A desktop switch needs its body, 50,000 a year. From the middle of its underside (x across, y to the front, mm) it takes a board's underside at z 8, on standoffs with 4.2 shanks at x -130, -20.2, 42.6, 130 by y -60.5, 38, and at (-12.8, -21.5), (35.2, -21.5), (-68, -10), (-88, -46); jack blocks 59 x 25.3 at x -51.6, 11.2, 74 and module cages 14.5 x 9.45 at x -95, -116.5, standing on z 9.6, fronts near y 74; a console jack at x 115.5; and a DC jack facing back at x 117.2, y -66.5, z 16.1. A lid 285 wide, top at z 44, ends at y 51.7, is held by M3 screws at x -122, 0, 122, z 38, and bears 50 N; the flat DC cord, 3 x 1.5, takes a 20 N tug, and 21 W leaves in still air.

At this volume one folded piece from a progressive die pays: 1 mm galvanised steel, powder coated. The front wall folds back into a 20 mm lip, which stiffens the 8.5 mm strip above the jack windows. Two ledges 6 mm wide step down from the lip and carry the lid flush, with 0.15 mm for two coats of paint. All 50 N on one ledge gives 50 x 5.5 / (6 x 1² / 6) = 275 MPa.

Windows clear the jack blocks and cages by 0.6 mm. Collars deepen the lid's M3 threads to 2.1 mm, four turns. Hexagons 3 mm across, with 1.5 mm webs, vent the rear and both sides.

The cord lies in a channel 3 mm deep and behind three tabs that point up, down and up. A 20 N tug straight out at one tab's tip gives 20 x 8.2 / (4 x 1² / 6) = 246 MPa; ledge and tab both need a test. The plug's seat is milled; round the tabs the die lances the channel's floor out of the wall and steps it in from the lower rim.

The model, in FreeCAD:

```python
"""Tray."""

import FreeCAD as App
import Part
from FreeCAD import Vector
from math import cos, radians, sin, tan

WIDTH, DEPTH, HEIGHT = 285, 144, 44
T, R = 1, 1  # sheet and inside bend radius
KNEE = R + T  # how far a bend reaches from an outer face
FIT, SEAM, WINDOW_FIT = 0.3, 0.5, 0.6  # cover over tray; between coated edges; round jacks and cages
CASE_X, CASE_Y = WIDTH / 2, DEPTH / 2
TRAY_X, REAR_Y = CASE_X - T - FIT, -CASE_Y + T  # outer faces of the side and rear walls
FLOOR_X, FLOOR_Y = TRAY_X - KNEE, -REAR_Y - KNEE
REAR_TOP, SIDE_TOP = HEIGHT - KNEE, HEIGHT - KNEE + FIT  # clear of the cover's bends
LIP_Y, LIP_X, EAR_INSET = CASE_Y - 20, CASE_X - T - SEAM, 0.5
BOARD_T = 1.6
STANDOFF_D, STANDOFF_H = 4.2, 8
BOARD_TOP = STANDOFF_H + BOARD_T
M3 = 3
HEX_AF, HEX_PITCH, HEX_ROW, HEX_Z = 3, 4.5, 3.9, 21.3
REAR_FIELDS, SIDE_FIELD = [(-36.1, 13), (40.1, 9)], (-11, 24)  # middle, holes in a long row
FAN_AT, FAN_PITCH, FAN_HOLE = (-87.3, 25.7), 24, 3  # seat of a 30 mm fan
GRILLE_SLOT = 3.7
GRILLE_RINGS = [(12.6, 8, 21), (7.8, 5, 33)]  # radius, slots, degrees of each
KNOCKOUT_AT, KNOCKOUT_D, KNOCKOUT_AF, KNOCKOUT_BRIDGE = [(-114.6, 20.8), (5.3, 20.8)], 16, 14, 1.3
SLIT_Z = 22.7
STUD_AT = (131.2, 7.7)
STUD_D = 4
SCREW_AT = [(x, 38) for x in (-122, 0, 122)]
COLLAR_H = 1.1
DC_X = 117.2
DC_AXIS = 6.5
DC_Z = BOARD_TOP + DC_AXIS
CHANNEL_W, CHANNEL_FROM = 9.5, 62.5
CHANNEL_DEPTH, CHANNEL_R = 3, 0.5  # an emboss has walls of 45 degrees, and goes no deeper at this width
SEAT_D, SEAT_HOLE, SEAT_CONE = 13, 10, 120  # two embosses can't run into each other, so the seat is a shallow cut cone
TAB_X, TAB_PITCH, TAB_W, TAB_SLOT, TAB_ROOT, TAB_TIP = 77.2, 8, 4, 1.2, 6.2, 2
TABS = [(TAB_X + i * TAB_PITCH, 0, turn) for i, turn in ((-1, 0), (0, 180), (1, 0))]  # up, down, up
EMBOSS_FROM, CORD_GAP = TAB_X + TAB_PITCH + TAB_W / 2, 1.8  # the cord passes from the emboss behind the first tab
EMBOSS_TOP = (DC_X - EMBOSS_FROM - CHANNEL_DEPTH, CHANNEL_W - 2 * CHANNEL_DEPTH)
WEB_W, WEB_TO, WEB_SHIFT = 2 * (TAB_PITCH - TAB_SLOT) - TAB_W, EMBOSS_FROM - T, 0.9  # at its root; its end; what the step takes up
WEB_RIM = -CHANNEL_W / 2 - T / 2 * tan(radians(45 / 2))
WEB_PATH = [(-TAB_ROOT, T / 2), (WEB_RIM, T / 2), (WEB_RIM + CHANNEL_DEPTH, CHANNEL_DEPTH + T / 2), (-T, CHANNEL_DEPTH + T / 2)]
DIMPLE_D = 2.5
WALL_DIMPLES = [(y, 39.5) for y in (-45, 15, 45)]  # on the tray, under the skirts: they earth the side seams
JOGGLE_ANGLE = 48
TONGUE_W, TONGUE_PITCH = 6, 94
TONGUE_AT, LEDGE_AT = [i * TONGUE_PITCH for i in (-1, 0, 1)], [i * TONGUE_PITCH / 2 for i in (-1, 1)]
TONGUE_NICK = (TONGUE_W + 2 * FIT, 1.9)  # in the other piece's edge, where each steps down
LEDGE_DROP, LEDGE_FLAT, LEDGE_RUN = T + 0.15, 5.5, 7.5  # room for two coats
LEAD_IN = 0.6
FINGER_T = 0.25
PORT_PITCH = 14
BLOCK = (59, 28, 25.3)
BLOCK_PITCH = 62.8
BLOCK_MID = 11.2
BLOCK_X = [BLOCK_MID - i * BLOCK_PITCH for i in (-1, 0, 1)]
COLUMNS = [(1.5 - i) * PORT_PITCH for i in range(4)]
CONSOLE_X = 115.5
CONSOLE_WINDOW = (12.7, 10.8)
CONSOLE_MID = 6
SILL = BOARD_TOP - WINDOW_FIT
CAGE_X = (-95, -116.5)
CAGE_W = 14
CAGE_H = 8.95
CAGE_T = FINGER_T
LATCH_ROOM = (7.5, 1.7)  # under the latch, in board and panel
LED_Z, LED_HOLE, LED_PAIR = 6.4, 2, 6
PORT_LEDS = [b + c + side * LED_PAIR / 2 for b in BLOCK_X for c in COLUMNS for side in (1, -1)]
CAGE_LEDS, STATUS_LEDS, RESET_AT = [x - 10 for x in CAGE_X], [112, 119], (128, 7.1)
PHY_Y = -21.5
PHY_PITCH = 48
MOUNT_AT = [(x, y) for x in (-130, BLOCK_MID - BLOCK_PITCH / 2, BLOCK_MID + BLOCK_PITCH / 2, 130) for y in (-60.5, 38)]
MOUNT_AT += [(BLOCK_MID + s * PHY_PITCH / 2, PHY_Y) for s in (-1, 1)] + [(-68, -10), (-88, -46)]  # under the sinks, whose weight would flex the board
REAR = App.Placement(Vector(0, REAR_Y, 0), App.Rotation(Vector(1, 0, 0), 90))  # the rear wall's outer face; its normal points out
SIDEWAYS = App.Rotation(Vector(0, 1, 0), Vector(0, 0, 1), Vector(1, 0, 0), "ZXY")  # x along the depth, y up


def slab(xs, ys, zs):
    """A box between pairs of coordinates."""
    size = [abs(b - a) for a, b in (xs, ys, zs)]
    return Part.makeBox(*size, Vector(min(xs), min(ys), min(zs)))


def outline(*steps):
    """A closed face; each step is a line to one point, or an arc through one point to another."""
    edges, at = [], Vector(*steps[-1][-1])
    for *through, end in steps:
        end = Vector(*end)
        if through:
            edges.append(Part.Arc(at, Vector(*through[0]), end).toShape())
        else:
            edges.append(Part.LineSegment(at, end).toShape())
        at = end
    return Part.Face(Part.Wire(edges))


def disc(diameter):
    return Part.Face(Part.Wire(Part.Circle(Vector(0, 0, 0), Vector(0, 0, 1), diameter / 2).toShape()))


def rect(width, height):
    return Part.makePlane(width, height, Vector(-width / 2, -height / 2, 0))


def sunk(face, wall, depth, x=0, y=0, turn=0):
    """A face, put at a place on a wall and extruded into it."""
    solid = face.extrude(Vector(0, 0, -depth))
    solid.Placement = wall * App.Placement(Vector(x, y, 0), App.Rotation(Vector(0, 0, 1), turn))
    return solid


def folded(plane, path, width):
    """Sheet that follows a path through its middle, with a bend at every corner."""
    steps = []
    for way in (path, path[::-1]):  # along one face of the sheet, and back along the other
        points = [Vector(*p) for p in way]
        runs = [(b - a).normalize() for a, b in zip(points, points[1:])]
        sides = [Vector(-run.y, run.x, 0) * (T / 2) for run in runs]
        steps.append([points[0] + sides[0]])
        for i, corner in enumerate(points[1:-1]):
            angle = runs[i].getAngle(runs[i + 1])
            reach = (R + T / 2) * tan(angle / 2)
            bend_from = corner - runs[i] * reach + sides[i]
            bend_to = corner + runs[i + 1] * reach + sides[i + 1]
            rise = (bend_to - bend_from).Length / 2 * tan(angle / 4)
            bend_mid = (bend_from + bend_to) * 0.5 + (runs[i] - runs[i + 1]).normalize() * rise
            steps += [[bend_from], [bend_mid, bend_to]]
        steps.append([points[-1] + sides[-1]])
    sheet = outline(*steps).extrude(Vector(0, 0, width))
    sheet.Placement = plane * App.Placement(Vector(0, 0, -width / 2), App.Rotation())
    return sheet


def joggle(drop):
    """The path of a strip that steps down, from the middle of the sheet at its root."""
    start = 0.1 + (R + T / 2) * tan(radians(JOGGLE_ANGLE / 2))
    return [(0, 0), (start, 0), (start + drop / tan(radians(JOGGLE_ANGLE)), -drop)]


LEDGE_PATH = joggle(LEDGE_DROP) + [(LEDGE_FLAT, -LEDGE_DROP), (LEDGE_RUN, -LEDGE_DROP - LEAD_IN)]


def vent_field(wall, depth, middle, count):
    """Five staggered rows of hexagons."""
    radius = HEX_AF / 2 / cos(radians(30))
    hexagon = outline(*[[(radius * cos(radians(a)), radius * sin(radians(a)))] for a in range(0, 360, 60)])
    holes_cut = []
    for row in range(-2, 3):
        holes = count - 1 + row % 2
        for i in range(holes):
            x = middle + (i - (holes - 1) / 2) * HEX_PITCH
            holes_cut.append(sunk(hexagon, wall, depth, x, HEX_Z + row * HEX_ROW, 30))
    return holes_cut


def arc_slot(radius, sweep):
    """The outline of a curved slot with round ends, below its centre."""
    half = GRILLE_SLOT / 2
    inner, outer = radius - half, radius + half
    s, c = sin(radians(sweep / 2)), cos(radians(sweep / 2))
    tip_x, tip_y = radius * s + half * c, -radius * c + half * s
    return outline(
        [(0, -outer), (outer * s, -outer * c)],
        [(tip_x, tip_y), (inner * s, -inner * c)],
        [(0, -inner), (-inner * s, -inner * c)],
        [(-tip_x, tip_y), (-outer * s, -outer * c)],
    )


def grille():
    x, z = FAN_AT
    half = FAN_PITCH / 2
    holes = [sunk(disc(FAN_HOLE), REAR, T, x + i * half, z + j * half) for i in (-1, 1) for j in (-1, 1)]
    for radius, count, sweep in GRILLE_RINGS:
        slot = arc_slot(radius, sweep)
        holes += [sunk(slot, REAR, T, x, z, i * 360 / count) for i in range(count)]
    return holes


def knockout(at):
    """Two slots round a blank with two flats, which hangs on two bridges."""
    blank = sunk(disc(KNOCKOUT_D - 2 * T), REAR, T, *at).common(
        sunk(rect(KNOCKOUT_AF - 2 * T, KNOCKOUT_D), REAR, T, *at)
    )
    return (
        sunk(disc(KNOCKOUT_D), REAR, T, *at)
        .common(sunk(rect(KNOCKOUT_AF, 2 * KNOCKOUT_D), REAR, T, *at))
        .fuse(sunk(rect(KNOCKOUT_D, KNOCKOUT_BRIDGE + 2 * T), REAR, T, *at))
        .cut(blank)
        .cut(sunk(rect(KNOCKOUT_D, KNOCKOUT_BRIDGE), REAR, T, *at))
    )


def tab_slots(wall, depth):
    """A slot round each cord tab; the tabs stay in the wall's plane."""
    side, root, middle = (TAB_W + TAB_SLOT) / 2, TAB_SLOT / 2 - TAB_ROOT, TAB_TIP - TAB_W / 2
    inner, outer = TAB_W / 2, TAB_W / 2 + TAB_SLOT
    slot = outline(
        [(-outer, middle)],
        [(0, middle + outer), (outer, middle)],
        [(outer, root)],
        [(side, -TAB_ROOT), (inner, root)],
        [(inner, middle)],
        [(0, middle + inner), (-inner, middle)],
        [(-inner, root)],
        [(-side, -TAB_ROOT), (-outer, root)],
    )
    return [sunk(slot, wall, depth, *tab) for tab in TABS]


def channel_mouth(wall, end, depth):
    """The channel from its round end, between the tabs."""
    half = CHANNEL_W / 2
    tab_half = TAB_W / 2
    tab_face = outline(
        [(-tab_half, -TAB_ROOT)],
        [(-tab_half, TAB_TIP - tab_half)],
        [(0, TAB_TIP), (tab_half, TAB_TIP - tab_half)],
        [(tab_half, -TAB_ROOT)],
    )
    mouth = outline(
        [(end, half)],
        [(CHANNEL_FROM + half, half)],
        [(CHANNEL_FROM, 0), (CHANNEL_FROM + half, -half)],
        [(end, -half)],
    )
    return sunk(mouth, wall, depth).cut([sunk(tab_face, wall, depth, *tab) for tab in TABS])


def cord_web():
    """The channel's floor that winds round the tabs, and the slope on which it hangs."""
    clearance = Part.makeCylinder(TAB_W / 2 + TAB_SLOT, 4 * T, Vector(0, -WEB_RIM, -2 * T))
    clearance.Placement = App.Placement(
        Vector(TAB_X, REAR_Y + T / 2, DC_Z + WEB_RIM), App.Rotation(Vector(1, 0, 0), 45)
    )
    upward = App.Placement(Vector(TAB_X, REAR_Y, DC_Z), App.Rotation(Vector(0, 1, 0), -90))
    web = folded(upward, WEB_PATH, WEB_W).cut(clearance)
    floor = App.Placement(Vector(0, REAR_Y + CHANNEL_DEPTH, DC_Z - WEB_SHIFT), REAR.Rotation)
    strip = (
        channel_mouth(floor, WEB_TO, T)
        .cut(tab_slots(floor, T))
        .cut(
            sunk(
                rect(WEB_W + TAB_SLOT, CHANNEL_W),
                floor,
                T,
                TAB_X,
                WEB_PATH[-1][0] + WEB_SHIFT - CHANNEL_W / 2,
            )
        )
    )
    return web.fuse(strip)


def emboss(y):
    """The pressed channel, from its wide side at y inward."""
    length, rim = EMBOSS_TOP[0] + 2 * CHANNEL_DEPTH, T / 2  # a straight rim behind the wide side
    block = Part.makeBox(length, CHANNEL_W, rim + CHANNEL_DEPTH, Vector(-length / 2, -CHANNEL_W / 2, -rim))
    block = block.makeFillet(CHANNEL_R + CHANNEL_DEPTH, [e for e in block.Edges if e.BoundBox.ZLength > 1])
    block = block.makeChamfer(CHANNEL_DEPTH, [e for e in block.Edges if e.BoundBox.ZMin > 1])
    block.Placement = App.Placement(
        Vector(DC_X - EMBOSS_TOP[0] / 2, y, DC_Z), App.Rotation(Vector(1, 0, 0), -90)
    )
    return block


def cord_channel(tray):
    """Presses the channel into the rear wall, opens it toward the tabs, and seats the plug at its end."""
    wall = App.Placement(Vector(0, REAR_Y, DC_Z), REAR.Rotation)
    depth = CHANNEL_DEPTH + T
    root_h = TAB_ROOT - CHANNEL_W / 2
    seat, inward = Vector(DC_X, REAR_Y, DC_Z), Vector(0, 1, 0)
    return (
        tray.fuse(emboss(REAR_Y + T))
        .cut(emboss(REAR_Y))
        .cut(channel_mouth(wall, EMBOSS_FROM + CORD_GAP, depth))
        .cut(tab_slots(wall, depth))
        .cut(sunk(rect(WEB_W, root_h), wall, depth, TAB_X, -TAB_ROOT + root_h / 2))
        .fuse(cord_web())
        .cut(Part.makeCylinder(SEAT_HOLE / 2, depth, seat, inward))
        .cut(Part.makeCone(SEAT_D / 2, 0, SEAT_D / 2 / tan(radians(SEAT_CONE / 2)), seat, inward))
    )


def dimple(x, y, z, s):
    """A contact dimple that bridges the play between cover and tray."""
    return Part.makeCone(DIMPLE_D / 2 + FIT, DIMPLE_D / 2, FIT, Vector(x, y, z), Vector(s, 0, 0))


rear, front, side, ear = REAR_Y + T / 2, CASE_Y - T / 2, TRAY_X - T / 2, CASE_X - T / 2

# Rear wall, floor, front wall and lip; side walls; ears round the front corners
tray = folded(
    App.Placement(Vector(0, 0, 0), SIDEWAYS),
    [(rear, REAR_TOP), (rear, T / 2), (front, T / 2), (front, HEIGHT - T / 2), (LIP_Y, HEIGHT - T / 2)],
    2 * FLOOR_X,
)
tray = tray.fuse(
    folded(
        App.Placement(Vector(0, 0, 0), REAR.Rotation),
        [(-side, SIDE_TOP), (-side, T / 2), (side, T / 2), (side, SIDE_TOP)],
        2 * FLOOR_Y,
    )
)
tray = tray.fuse(
    folded(
        App.Placement(Vector(0, 0, HEIGHT / 2), App.Rotation()),
        [(-ear, LIP_Y), (-ear, front), (ear, front), (ear, LIP_Y)],
        HEIGHT - 2 * KNEE,
    )
)

# Past the reliefs the flanges widen and close the corners
tray = tray.fuse(slab((-TRAY_X, TRAY_X), (REAR_Y, REAR_Y + T), (KNEE, REAR_TOP)))
tray = tray.fuse(slab((-LIP_X, LIP_X), (LIP_Y, CASE_Y - KNEE), (HEIGHT - T, HEIGHT)))
for s in (-1, 1):
    tray = tray.fuse(slab((s * (TRAY_X - T), s * TRAY_X), (REAR_Y + T + FIT, FLOOR_Y), (KNEE, SIDE_TOP)))
    tray = tray.fuse(slab((s * (CASE_X - T), s * CASE_X), (LIP_Y, CASE_Y - KNEE), (EAR_INSET, HEIGHT - EAR_INSET)))
tray = tray.removeSplitter()

# For the cover: dimples, nicks and ledges in the lip, and tapped collars for its screws
for s in (-1, 1):
    for y, z in WALL_DIMPLES:
        tray = tray.fuse(dimple(s * TRAY_X, y, z, s)).cut(dimple(s * (TRAY_X - T), y, z, s))
for x in TONGUE_AT:
    tray = tray.cut(
        slab((x - TONGUE_NICK[0] / 2, x + TONGUE_NICK[0] / 2), (LIP_Y, LIP_Y + TONGUE_NICK[1]), (HEIGHT - T, HEIGHT))
    )
rearward = App.Rotation(Vector(0, -1, 0), Vector(0, 0, 1), Vector(-1, 0, 0), "ZXY")
for x in LEDGE_AT:
    tray = tray.fuse(folded(App.Placement(Vector(x, LIP_Y, HEIGHT - T / 2), rearward), LEDGE_PATH, TONGUE_W))
for at in SCREW_AT:
    tray = tray.fuse(sunk(disc(M3 + T), REAR, T + COLLAR_H, *at))
    tray = tray.cut(sunk(disc(M3), REAR, T + COLLAR_H, *at))
tray = cord_channel(tray)

# Vents, windows and clinch holes
tray = tray.cut(grille())
for at in KNOCKOUT_AT:
    tray = tray.cut(knockout(at))
tray = tray.cut(sunk(disc(STUD_D), REAR, T, *STUD_AT))
slit = outline(
    [(KNEE, T / 2)],
    [(T / 2 - KNEE, T / 2)],
    [(-KNEE, 0), (T / 2 - KNEE, -T / 2)],
    [(KNEE, -T / 2)],
)
tray = tray.cut(sunk(slit, REAR, T, TRAY_X, SLIT_Z))

panel = App.Placement(Vector(0, CASE_Y - T, 0), REAR.Rotation)  # the front wall's inner face
cage_room = 2 * (CAGE_T + WINDOW_FIT)
for places, bottom, width, height in (
    (BLOCK_X, SILL, BLOCK[0] + 2 * WINDOW_FIT, BLOCK[2] + 2 * WINDOW_FIT),
    (CAGE_X, SILL, CAGE_W + cage_room, CAGE_H + cage_room),
    (CAGE_X, BOARD_TOP - LATCH_ROOM[1], *LATCH_ROOM),
):
    tray = tray.cut([sunk(rect(width, height), panel, T, x, bottom + height / 2) for x in places])
tray = tray.cut(sunk(rect(*CONSOLE_WINDOW), panel, T, CONSOLE_X, BOARD_TOP + CONSOLE_MID))
tray = tray.cut(
    [
        sunk(disc(LED_HOLE), panel, T, *at)
        for at in [(x, LED_Z) for x in PORT_LEDS + CAGE_LEDS + STATUS_LEDS] + [RESET_AT]
    ]
)

tray = tray.cut([Part.makeCylinder(STANDOFF_D / 2, T, Vector(x, y, 0)) for x, y in MOUNT_AT])
for field in REAR_FIELDS:
    tray = tray.cut(vent_field(REAR, T, *field))
tray = tray.cut(vent_field(App.Placement(Vector(TRAY_X, 0, 0), SIDEWAYS), 2 * TRAY_X, *SIDE_FIELD))  # through both side walls

result = tray.removeSplitter()
Part.show(result)
```
